Our chip conveyor's belt hangs between two roller chains. I need the track under each, from trough to head. In mm, x is from the belt's middle, y from the tail axle, z from the floor.

The rollers are 19.05 across, 9.4 wide, 31.75 apart, at x 263. Their pins run level at z 311.75 to y 2,900, climb at 60° between two bends of radius 250, and run level at z 1,451.4 from y 3,847. The trough's track ends at y 2,810, top at z 302.2. The wall is at x 283; a guide strip 10 wide lies on the track against it. Cross ties pass 23.75 below the pins. The head sprockets, 112 across, sit at y 4,234, z 1,400 and can move back 18.

A jammed belt pulls 1,580 N. Coolant and chips get everywhere. We need 400 a year.

The track has to follow the rollers round two bends and continue the trough's track without a step. A flat bar of S355, 25 × 5 mm, rolled to the belt's line, does both in one piece.

- **Line:** the running face lies 9.575 mm under the pins, the roller's radius plus 0.05. So it curves at 259.6 mm below and 240.4 mm above.
- **Width:** from the wall at 283 the bar reaches in to 258, just past the rollers' inner faces at 258.3. The outer 10 mm are left for the guide strip.
- **Thickness:** round the upper bend each chain's 790 N presses a roller down with 790 × 31.75 / 250 = 100 N, 20 mm from the wall. Over one pitch of bar that gives 100 × 20 / (31.75 × 5² / 6) = 15 N/mm².
- **Upper end:** it stops at y 4,160, still 11 mm from the sprocket's teeth with the shaft fully back.

The running face stays bare, as the rollers would strip paint off it.

The model, in FreeCAD:

```python
"""Carrying rail. Origin in the middle of the bar's width, at the foot of the trough's end: x 270.5 (-270.5 for the other chain), y 2,880, z 220 in the brief's axes."""

import math
import FreeCAD as App
import Part
from FreeCAD import Vector

PITCH = 31.75
LINKS = 312
FIRST_PIN_Y = 44  # the pin behind the first cleat
ROLLER_D = 19.05
TROUGH_TOP = 340
TROUGH_H = 120
TROUGH_L = 2880
TAIL_Z, TROUGH_BOTTOM = TROUGH_TOP - TROUGH_H / 2, TROUGH_TOP - TROUGH_H
RAIL_W = 25
RAIL_T = 5
RAIL_PLAY = 0.05
HOLD_LEAD = 70
TAIL_R = PITCH  # three pitches wrap the tail
SLOPE = 60
SIN = math.sin(math.radians(SLOPE))
TAN = math.tan(math.radians(SLOPE))
TAN_HALF = math.tan(math.radians(SLOPE / 2))
CURVE_Y, CURVE_R, RETURN_R = 2900, 250, 200  # belt line through the bends
HEAD_Z, HEAD_TEETH = 1400, 10
HEAD_R = PITCH / 2 / math.sin(math.pi / HEAD_TEETH)


def slope_y(z, depth):
    """y on the incline at height z, that far behind the carrying run's pins."""
    return CURVE_Y + CURVE_R * TAN_HALF + (z - TAIL_Z - TAIL_R) / TAN + depth / SIN


def belt_line(head_y, tail_y):
    """The pins' path from the top of the tail, as (length, curvature); a bend to the left is positive."""
    turn, lower_r = math.radians(SLOPE), CURVE_R + 2 * TAIL_R
    carry_y, return_y = slope_y(HEAD_Z + HEAD_R, 0), slope_y(HEAD_Z - HEAD_R, 2 * TAIL_R)
    return [(CURVE_Y - tail_y, 0), (turn * CURVE_R, 1 / CURVE_R),
            ((HEAD_Z + HEAD_R - TAIL_Z - TAIL_R) / SIN - 2 * CURVE_R * TAN_HALF, 0), (turn * CURVE_R, -1 / CURVE_R),
            (head_y - carry_y - CURVE_R * TAN_HALF, 0), (math.pi * HEAD_R, -1 / HEAD_R),
            (head_y - return_y - RETURN_R * TAN_HALF, 0), (turn * RETURN_R, 1 / RETURN_R),
            ((HEAD_Z - HEAD_R - TAIL_Z + TAIL_R) / SIN - (RETURN_R + lower_r) * TAN_HALF, 0), (turn * lower_r, -1 / lower_r),
            (CURVE_Y - tail_y, 0), (math.pi * TAIL_R, -1 / TAIL_R), (math.inf, 0)]


def laid_pins(head_y, tail_y, travel):
    """(y, z) of each pin and of the first again, one pitch apart along the belt line."""
    line = belt_line(head_y, tail_y)

    def point(s):
        y, z, way = tail_y, TAIL_Z + TAIL_R, 0
        for length, bend in line:
            step = min(s, length)
            turned = way + step * bend
            y += (math.sin(turned) - math.sin(way)) / bend if bend else step * math.cos(way)
            z += (math.cos(way) - math.cos(turned)) / bend if bend else step * math.sin(way)
            way, s = turned, s - step
            if s <= 0:
                return y, z

    s = FIRST_PIN_Y + travel - tail_y
    pins = [point(s)]
    for _ in range(LINKS):
        for _ in range(6):
            s += PITCH - math.dist(point(s), pins[-1])
        pins.append(point(s))
    return pins


def closing_gap(head_y, tail_y=0, travel=0):
    pins = laid_pins(head_y, tail_y, travel)
    return pins[-1][0] - pins[0][0]


HEAD_Y = 4250  # the take-up is set until the belt closes
for _ in range(6):
    HEAD_Y = round(HEAD_Y + closing_gap(HEAD_Y) / 2, 1)
SPROCKET_OD = 112
TAKE_UP_BACK = 18


def outline(corners):
    """A face in the YZ plane through corners (y, z, radius)."""
    points, ends, arcs = [Vector(0, y, z) for y, z, _ in corners], [], []
    for k, (_, _, r) in enumerate(corners):
        p = points[k]
        back, on = (points[k - 1] - p).normalize(), (points[(k + 1) % len(points)] - p).normalize()
        half = back.getAngle(on) / 2
        start, end = p + back * (r / math.tan(half)), p + on * (r / math.tan(half))
        ends.append((start, end))
        if r:
            middle = p + (back + on).normalize() * (r / math.sin(half) - r)
            arcs.append(Part.Arc(start, middle, end).toShape())
        else:
            arcs.append(None)
    edges = []
    for arc, a, b in zip(arcs, ends, ends[1:] + ends[:1]):
        if arc:
            edges.append(arc)
        edges.append(Part.LineSegment(a[1], b[0]).toShape())
    return Part.Face(Part.Wire(edges))


def folded(path, t, radii):
    """The section of a bent strip: one face follows path, the metal lies t to its left (right, if negative). radii: inside, one a bend."""
    points = [Vector(0, y, z) for y, z in path]
    ways = [(b - a).normalize() for a, b in zip(points, points[1:])]
    near, far = [], []
    for p, a, b, r in zip(points, ways[:1] + ways, ways + ways[-1:], [0, *radii, 0]):
        q = p + Vector(0, -a.z - b.z, a.y + b.y) * (t / (1 + a.dot(b)))
        outside = a.cross(b).x * t > 0
        near.append((p.y, p.z, r and r + abs(t) * outside))
        far.append((q.y, q.z, r and r + abs(t) * (not outside)))
    return outline(near + far[::-1])


def from_neck(points):
    """(y, z) points about the origin of the incline's pieces, the foot of the seam with the trough."""
    return [(y - TROUGH_L, z - TROUGH_BOTTOM) for y, z in points]


UNDER_ROLLER = ROLLER_D / 2 + RAIL_PLAY
RAIL_END = HEAD_Y - TAKE_UP_BACK - SPROCKET_OD / 2


def beside_carrying_run(start, depth, t):
    """Path, thickness and inside radii of a strip whose face keeps that far under the carrying run's pins; its metal lies t above that face."""
    low, high = TAIL_Z + TAIL_R - depth, HEAD_Z + HEAD_R - depth
    return (from_neck([(start, low), (slope_y(low, depth), low), (slope_y(high, depth), high), (RAIL_END, high)]), t,
            [CURVE_R + depth - max(t, 0), CURVE_R - depth + min(t, 0)])


CARRYING_RAIL = beside_carrying_run(TROUGH_L - HOLD_LEAD, UNDER_ROLLER, -RAIL_T)

section = folded(*CARRYING_RAIL)
section.translate(Vector(-RAIL_W / 2, 0, 0))

result = section.extrude(Vector(RAIL_W, 0, 0))
Part.show(result)
```
